- Joins a small motor to the propeller shaft of a toy submarine, in line.
- Datum: the motor's front face, positive toward the propeller.
- Motor shaft: plain round steel, 0.8 mm, ending at 8.0 mm.
- Propeller shaft: plain round stainless, 0.8 mm, starting at 8.8 mm.
- Surroundings: a fixed tube, bore 3.3 mm at the datum, narrowing evenly to 2.9 mm at 12.5 mm, where a bearing bush begins. The motor's nose ends at 0.5 mm.
- Torque: up to 0.72 mNm with the motor stalled, both directions. Speed up to 15,500 rpm.
- Also carries the propeller's thrust, about 0.1 N.
- Fitted by hand with a light press; no adhesive near the bearings.
- 200,000 a year.

Plain round shafts and no adhesive leave a press fit. Acetal is tough and springy enough to keep its grip, and injection moulding makes the tiny bores repeatable.

Each end has a square bore 3.1 mm deep. It guides the shaft at 0.85 mm and grips at 0.75 mm over the last 2 mm only, so assembly starts easily. The flats stretch where they touch, which makes the fit less sensitive than a round bore. I estimate 9 N to press it on. The same friction at 0.4 mm radius carries 9 × 0.4 = 3.6 mNm, five times the stall torque.

A 0.8 mm wall in the middle stops both shafts, so the length is right without a gauge. The sleeve is 7 mm long, 2.4 mm across at its ends and 2.5 mm in the middle, where the mould parts. It clears the tube by about 0.26 mm at the closest.

The part in CadQuery (millimetres):

```python
"""Coupling. z = 0 is the middle of its wall, 8.4 mm from the motor's front face; both ends are alike."""

from math import radians, tan
import cadquery as cq

DRAFT = 1
LEAD_IN = 0.3
SHAFT_GRIP, GRIP_L, SHAFT_GUIDE = 0.75, 2, 0.85  # square bores, held within 0.02; only the last GRIP_L is tight, and goes on with 9 N
COUPLING_D, COUPLING_L, COUPLING_WALL = 2.4, 7, 0.8  # both shafts stop on the wall


def slope(length, angle=DRAFT):
    return length * tan(radians(angle))


def turned(outline):
    """A solid of revolution from corners (radius, position along the axis), closed along the axis."""
    corners = [(0, outline[0][1]), *outline, (0, outline[-1][1])]
    return cq.Workplane("XZ").polyline(corners).close().revolve(360, (0, 0, 0), (0, 1, 0))


def shaft_bore(mouth, end):
    """The cutter of a blind square bore along Z: a round lead-in, a loose guide, and the grip at its floor."""
    bore = (
        cq.Workplane("XY", origin=(0, 0, end))
        .rect(SHAFT_GRIP, SHAFT_GRIP)
        .workplane(offset=GRIP_L)
        .rect(SHAFT_GRIP, SHAFT_GRIP)
        .workplane(offset=LEAD_IN)
        .rect(SHAFT_GUIDE, SHAFT_GUIDE)
        .workplane(offset=mouth - end - GRIP_L - LEAD_IN)
        .rect(SHAFT_GUIDE, SHAFT_GUIDE)
        .loft(ruled=True)
    )
    return bore.union(turned([(SHAFT_GUIDE / 2 + 0.25, mouth), (SHAFT_GUIDE / 2 - 0.05, mouth - LEAD_IN)]))


half = COUPLING_L / 2
bore = shaft_bore(half, COUPLING_WALL / 2)
sleeve = turned([(COUPLING_D / 2, -half), (COUPLING_D / 2 + slope(half), 0), (COUPLING_D / 2, half)])

result = sleeve.cut(bore).cut(bore.mirror("XY"))
```
